The hand lever of a cabinet lock folds into a pocket about 27 mm wide with end centres at x 0 and 124, springs out 40 degrees and then turns a spindle. Taking x from the spindle's axis and heights from the pocket's floor, it hinges on a 4 mm pin at x 0, height 6.5, over a spindle fork 16.6 mm wide, and must stop at 40 degrees on the spindle's flange (height 1.8, radius 12.3) with 50 N at its free end. A fixed padlock eye, 20 x 6.6 mm, stands at x 43.5 and must pass through it. It carries a 20 mm lock barrel at x 91, held by M3 screws at x 109, 6.1 mm either side, and a keyhole cover on a sprung M4 screw at x 125. Under the barrel and its screws the pocket's floor opens into a well, about 21.7 mm wide with end centres at x 91 and 111. Quantity: 60,000 a year, for use in splashing water.

So many seats on one long, light piece call for a zinc die casting, open at the back and powder coated. The roof is 2.5 mm thick, but 2 under the cover and 1.6 over the cover's spring. The skirt is at least 2, but about 1.8 where its bevel meets the roof.

Two cheeks, 3.3 mm thick, hold the pin, which is pressed into 3.98 mm holes reamed in line. They run back into a heel that lands flat on the flange at 40 degrees, about 11 mm behind the pin. There 50 N at the end becomes some 600 N, so the cheeks also run forward into the skirt.

The slot for the eye is 24 x 7.2 mm and flared underneath, which steers the closing lever over it. The barrel sits in a ring under the roof, with tapped bosses for its screws. At x 125 a boss holds the cover's nut and spring in a hexagon pocket, and its end rests on the pocket's floor when the lever is shut. The cover's recess is 0.5 mm deep with a 25 degree edge.

The model, in build123d:

```python
"""Lever. Levels (z) count from 1.5 mm below the pocket's floor, and x from the spindle's axis."""

from math import cos, radians, sin, tan
from build123d import *

DRAFT = 1
CORE_DRAFT = 2
WALL = 2
PLAY = 0.2
ROOT_R = 0.4
SPAN = 124  # between the centres of the lever's round ends
BODY_R = 20
LOCK_X = 91
FLOOR_Z = 1.5
LEVER_R, FACE_Z, SHOULDER_Z, LEVER_BEVEL = 12.8, 15, 10.5, 25
SLOT_X, SLOT_W, KEYHOLE = (32, 56), 7.2, 14
HOLLOW_X, HOLLOW_R, UNDER_Z, SKIRT_Z, SLOT_FLARE = 20, 10.5, 12.5, 4, 1.3
PIVOT_Z = 8
PIN_SEAT = 3.98
LIFT = 40
CHEEK_Y, CHEEK_OUT, CHEEK_R, BRACE_Z, REST_R = 8.5, 11.8, 4.4, 6.2, 6.2
FLANGE_Z = 3.3
HEEL_X = (FLANGE_Z - PIVOT_Z - (SHOULDER_Z - PIVOT_Z) * cos(radians(LIFT))) / sin(radians(LIFT))
HEEL = [(HEEL_X - 4, SKIRT_Z), (12, SKIRT_Z), (3, SHOULDER_Z), (HEEL_X, SHOULDER_Z), (HEEL_X - 4, SHOULDER_Z + 4 * tan(radians(LIFT)))]
STUD_M = 5
SHELL_R = 10
SHELL_L = 18
SHELL_STEP = -1
SCREW_Y, SHELL_M = 6.1, 3
SHELL_SCREWS = [(SHELL_L, -SCREW_Y), (SHELL_L, SCREW_Y)]
COVER_X = 125
COVER_W = 16.5
COVER_REACH = 42
COVER_TAIL = 7
COVER_M = 4
SINK, RECESS_RAMP = 0.5, 25  # a spring draws the shut cover into its recess, and a finger swings it up the sloped edge
RECESS_Z = FACE_Z - SINK
COVER_SPRING_Z = (7.9, 12.9)  # from the nut to the roof of its pocket
NUTS = {COVER_M: (7, 3.2, 5), STUD_M: (8, 4.7, 6.2)}
SHELL_TAP = (SHELL_M, 2.5, 8.5, 9.5)
CUT = Mode.SUBTRACT


def disc(r, x=0, y=0):
    with BuildSketch() as outline, Locations((x, y)):
        Circle(r)
    return outline.sketch


def oval(x0, x1, r):
    """A strip with round ends about x0 and x1."""
    with BuildSketch() as outline, Locations(((x0 + x1) / 2, 0)):
        SlotCenterToCenter(x1 - x0, 2 * r)
    return outline.sketch


def figure(*corners, r=0):
    """A polygon, its corners rounded by r."""
    with BuildSketch() as outline:
        Polygon(*corners, align=None)
        if r:
            fillet(outline.vertices(), r)
    return outline.sketch


def rect(x0, x1, half, r=0, y=0):
    return figure((x0, y - half), (x1, y - half), (x1, y + half), (x0, y + half), r=r)


def hexagon(across, x=0):
    with BuildSketch() as outline, Locations((x, 0)):
        RegularPolygon(across / 2, 6, major_radius=False)
    return outline.sketch


def pad(outline, start, end, draft=0, mode=Mode.ADD, on=Plane.XY):
    """Extrudes an outline from one level to another, narrowing by the draft."""
    face = on.offset(start) * outline.face()
    way = on.z_dir * (1 if end > start else -1)
    return extrude(face if face.normal_at().dot(way) > 0 else -face, abs(end - start), taper=draft, mode=mode)


def tapped(x, y, z, m, drill, thread, depth):
    """A blind tapped hole, upward from level z."""
    pad(disc(m / 2, x, y), z, z + thread, mode=CUT)
    pad(disc(drill / 2, x, y), z, z + depth, mode=CUT)


def edges_at(part, z):
    return part.edges().filter_by_position(Axis.Z, z - 0.01, z + 0.01)


def blend(part, z, r=ROOT_R):
    """Rounds the edges that the last feature left at level z."""
    fillet(part.edges(Select.LAST).filter_by(Plane.XY).filter_by_position(Axis.Z, z - 0.01, z + 0.01), r)


def lever_casting():
    with BuildPart() as lever:
        pad(oval(0, SPAN, LEVER_R), SHOULDER_Z, FACE_Z, LEVER_BEVEL)
        fillet(edges_at(lever, FACE_Z), 0.8)
        pad(oval(0, SPAN, LEVER_R), SHOULDER_Z, SKIRT_Z, CORE_DRAFT)
        pad(figure(*HEEL), -BODY_R, BODY_R, mode=CUT, on=Plane.XZ)  # the lifted heel turns clear of the rim
        # Cheeks for the pivot pin run back to the heel and forward into the skirt; the back is hollow
        with BuildSketch(mode=Mode.PRIVATE) as cheek:
            with BuildLine():
                rear, front = [(side * CHEEK_R * sin(radians(LIFT)), PIVOT_Z - CHEEK_R * cos(radians(LIFT))) for side in (-1, 1)]
                Polyline(front, (CHEEK_R + 0.6, BRACE_Z), (HOLLOW_X, BRACE_Z), (HOLLOW_X, SHOULDER_Z), (HEEL_X, SHOULDER_Z), rear)
                RadiusArc(front, rear, CHEEK_R)
            make_face()
        add(pad(oval(0, HOLLOW_X, CHEEK_OUT), SHOULDER_Z, FLANGE_Z, DRAFT, Mode.PRIVATE) & pad(cheek.sketch, -BODY_R, BODY_R, mode=Mode.PRIVATE, on=Plane.XZ))
        with BuildSketch(mode=Mode.PRIVATE) as hollow:
            add([rect(-CHEEK_Y, HOLLOW_X, CHEEK_Y, 3), oval(HOLLOW_X, SPAN, HOLLOW_R)])
            fillet(hollow.vertices().filter_by_position(Axis.X, 0, HOLLOW_X - 1), 3)
        pad(hollow.sketch, FLANGE_Z, UNDER_Z, CORE_DRAFT, CUT)
        blend(lever, UNDER_Z, 0.8)
        pad(rect(*SLOT_X, SLOT_W / 2, 0.5), FACE_Z, UNDER_Z, CORE_DRAFT, CUT)
        chamfer(lever.edges(Select.LAST).group_by(Axis.Z)[0], SLOT_FLARE)  # steers the lever over the eye
        # Seat and screw bosses for the cylinder
        pad(disc(SHELL_R + 1.5, LOCK_X), UNDER_Z, SHOULDER_Z, CORE_DRAFT)
        pad(disc(SHELL_R + 0.05, LOCK_X), SHOULDER_Z, UNDER_Z, CORE_DRAFT, CUT)
        pad(rect(LOCK_X + SHELL_L - WALL / 2, LOCK_X + SHELL_L + WALL / 2, HOLLOW_R + 0.5), UNDER_Z, SKIRT_Z + 1, DRAFT)
        for x, y in SHELL_SCREWS:
            pad(disc(SHELL_M + 0.2, LOCK_X + x, y), UNDER_Z, SHELL_STEP, DRAFT)
        # Recess for the cover; the boss round its nut and spring is the lever's rest
        pad(disc(REST_R, COVER_X), UNDER_Z, FLOOR_Z, CORE_DRAFT)
        blend(lever, UNDER_Z)
        recess_r = COVER_W / 2 + PLAY + SINK / tan(radians(RECESS_RAMP))
        pad(oval(COVER_X - COVER_REACH + COVER_W / 2, COVER_X + COVER_TAIL - COVER_W / 2, recess_r), FACE_Z, RECESS_Z, 90 - RECESS_RAMP, CUT)
        pad(disc(KEYHOLE / 2, LOCK_X), UNDER_Z, RECESS_Z, mode=CUT)
        pad(hexagon(NUTS[COVER_M][0] + 0.8, COVER_X), FLOOR_Z, COVER_SPRING_Z[1], CORE_DRAFT, CUT)  # the nut slides in it
        pad(disc(COVER_M / 2 + 0.15, COVER_X), COVER_SPRING_Z[1], RECESS_Z, mode=CUT)
    return lever.part


with BuildPart() as lever:
    add(lever_casting())
    pad(disc(PIN_SEAT / 2, 0, PIVOT_Z), -LEVER_R, LEVER_R, mode=CUT, on=Plane.XZ)
    for x, y in SHELL_SCREWS:
        tapped(LOCK_X + x, y, SHELL_STEP, *SHELL_TAP)

result = lever.part
```
